Each leg of a pool cleaner's lifting handle is a closed box of two halves. This is the outer half. The inner one holds grip and pivot and passes 125 N between them; the shell closes and stiffens it. Origin: pivot axis at mid-machine; x outward, z up the leg.

- The inner half's edge runs through (x, z) = (219, −17.5), (218.5, 60), (212, 130), (203, 184), (173, 246).
- Seen from the side, the leg starts in a half-round at z −17.5, is 35 wide at the pivot, 33 at z 176, about 104 at z 246, and ends at z 273.
- Fixing points on the inner half: bosses for 3.5 mm screws at y ±36, z 245, faces at x 131; and a 3.9 hole at y 0, z 113, face at x 210, screwed from inside.
- Pivot screw head: 8.5 across, x 211.6 to 216.6.
- A foam float ends at x 178 and mustn't rattle.
- Sun, knocks on paving. 40,000 a year.

The two upper fixing points lie nearly 60 mm below the outer surface. Two wells lead the screwdriver down to them and end in floors that rest on the inner half's bosses. They also tie the halves together across the hollow head. The lower screw comes from inside into a blind boss, so it leaves no hole in the outer face.

Two ribs end 0.1 mm from the float and keep it in place. A collar surrounds the pivot screw's head and locates the lower end.

The shell is 2.6 mm thick and crowned with a radius of 110 mm, which stiffens it and leaves no flat face to scrape. Its edges are rounded by 5 mm for the hand.

ASA takes sun and knocks. The piece is injection moulded in a two-plate tool parted along the seam, and the wells taper so that the cavity's pins draw out.

CAD program (CadQuery, mm):

```python
"""Handle shell."""

import math
import cadquery as cq

WALL = 2.6
RIB_DRAFT = 0.6
PIN_DRAFT = 0.55
ROOT_R = 0.6  # at the roots of wells, boss and collar
ST35 = (3.5, 2.8, 3.9, 7.4)
HANDLE_SIDE = [(17.5, -17.5, 17), (16.5, 183, 25), (55, 246, 16), (37, 270, 16), (0, 273, 200)]  # (y, z)
HANDLE_SEAM = [(219, -30), (218.5, 60, 600), (212, 130, 400), (203, 184, 40), (173, 246, 40), (172, 290)]  # (x, z)
HANDLE_OUTER, HANDLE_CROWN = [(232, -30), (232, 20), (230, 70), (225.5, 125), (215.5, 184), (198.5, 240), (183, 290)], 110
FLOAT_X = 178
HEAD_SCREWS, HEAD_SEAT, LEG_SCREW_Z, LEG_SEAT = [(-36, 245), (36, 245)], 131, 113, 210


def both(half):
    """The whole of an outline that is symmetric about its first coordinate."""
    return list(half) + [(-p[0], *p[1:]) for p in reversed(half) if p[0]]


def outline(work, corners, grow=0.0):
    """A closed wire through corners (u, v) or (u, v, radius), moved outward by grow."""
    points = [cq.Vector(*c[:2]) for c in corners]
    turn = math.copysign(1, sum(a.cross(b).z for a, b in zip(points, points[1:] + points[:1])))
    for k, (p, c) in enumerate(zip(points, corners)):
        a, b = (p - points[k - 1]).normalized(), (points[(k + 1) % len(points)] - p).normalized()
        bend = math.atan2(a.cross(b).z, a.dot(b))
        out = cq.Vector(a.y + b.y, -a.x - b.x).normalized() * turn
        p, convex = p + out * (grow / math.cos(bend / 2)), math.copysign(1, bend * turn)
        r = c[2] + convex * grow if len(c) > 2 else 0
        reach = r * math.tan(abs(bend) / 2)
        start = p - a * reach
        work = work.lineTo(start.x, start.y) if k else work.moveTo(start.x, start.y)
        if r:
            middle = p - out * (convex * r * (1 / math.cos(bend / 2) - 1))
            end = p + b * reach
            work = work.threePointArc((middle.x, middle.y), (end.x, end.y))
    return work.close()


def slope(degrees):
    return math.tan(math.radians(degrees))


def cone(at, start, end, d, draft):
    """A pin, boss or hole along X, d across at its start; it narrows toward its end by the draft."""
    seat = cq.Plane((start, *at), (0, 1, 0), (math.copysign(1, end - start), 0, 0))
    length = abs(end - start)
    return cq.Solid.makeCone(d / 2, d / 2 - length * slope(draft), length).moved(seat.location)


def polar(radius, degrees):
    return radius * math.cos(math.radians(degrees)), radius * math.sin(math.radians(degrees))


def shell_form(inset=0.0):
    """The white outer half of a leg, crowned across."""
    start, end, grow = 160 - inset, 240, 0.7 - inset
    side = cq.Solid.makeLoft(
        [
            outline(cq.Workplane("YZ", origin=(start, 0, 0)), both(HANDLE_SIDE), grow).val(),
            outline(cq.Workplane("YZ", origin=(end, 0, 0)), both(HANDLE_SIDE), grow - (end - start) * slope(0.7)).val(),
        ],
        True,
    )
    crown = cq.Solid.makeLoft(
        [
            cq.Workplane("XY", origin=(x - inset - HANDLE_CROWN, 0, z))
            .moveTo(*polar(HANDLE_CROWN, -35))
            .threePointArc((HANDLE_CROWN, 0), polar(HANDLE_CROWN, 35))
            .lineTo(0, 70)
            .lineTo(0, -70)
            .close()
            .val()
            for x, z in HANDLE_OUTER
        ]
    )
    return cq.Workplane(obj=side).intersect(cq.Workplane(obj=crown)).faces(">X").edges().fillet(5 - inset)


lock = (0, LEG_SCREW_Z)

# all of the handle that lies further out than the seam
outside = outline(cq.Workplane("XZ"), [*HANDLE_SEAM, (300, 290), (300, -30)], -0.2).extrude(80, both=True)
shell = shell_form().cut(shell_form(WALL)).intersect(outside)

inside = cq.Workplane(obj=cone(lock, LEG_SEAT, 230, ST35[3], -RIB_DRAFT))
for at in HEAD_SCREWS:
    inside = inside.union(cq.Workplane(obj=cone(at, 200, 161, 16.6, RIB_DRAFT)))
rib_length = 215 - (FLOAT_X + 0.1)
rib_grow = 2 * rib_length * slope(RIB_DRAFT)
for s in (-1, 1):  # they hold the float
    inside = inside.union(
        cq.Workplane("YZ", origin=(FLOAT_X + 0.1, s * 12, 230))
        .rect(1.2, 36)
        .workplane(offset=rib_length)
        .rect(1.2 + rib_grow, 36 + rib_grow)
        .loft(ruled=True)
    )
collar = cq.Workplane(obj=cone((0, 0), 213, 235, 12.2, -RIB_DRAFT)).cut(
    cq.Workplane(obj=cone((0, 0), 212, 236, 9, PIN_DRAFT))
)  # it goes round the pivot screw's head
inside = inside.union(collar).intersect(shell_form(WALL / 2))

# the roots are the only free curves this close to the screws
shell = (
    shell.union(inside)
    .edges()
    .filter(
        lambda e: e.geomType() not in ("LINE", "CIRCLE")
        and any(math.dist(e.positionAt(0.5).toTuple()[1:], at) < 9 for at in [*HEAD_SCREWS, lock, (0, 0)])
    )
    .fillet(ROOT_R)
)

# wells for the head screws
for at in HEAD_SCREWS:
    shell = shell.union(cq.Workplane(obj=cone(at, 165, HEAD_SEAT, 16.6 - 70 * slope(RIB_DRAFT), RIB_DRAFT)))
for at in HEAD_SCREWS:
    shell = shell.cut(cq.Workplane(obj=cone(at, 200, HEAD_SEAT + WALL, 12.6, RIB_DRAFT)))
shell = shell.edges(
    cq.selectors.BoxSelector((HEAD_SEAT + WALL / 2, -60, 200), (HEAD_SEAT + 2 * WALL, 60, 290))
).fillet(WALL / 2)

# screw holes
shell = shell.cut(
    cq.Workplane("YZ", origin=(HEAD_SEAT - 1, 0, 0)).pushPoints(HEAD_SCREWS).circle(ST35[2] / 2).extrude(6)
)
shell = shell.cut(cq.Workplane(obj=cone(lock, LEG_SEAT, 223, ST35[1], PIN_DRAFT)))

result = shell
```
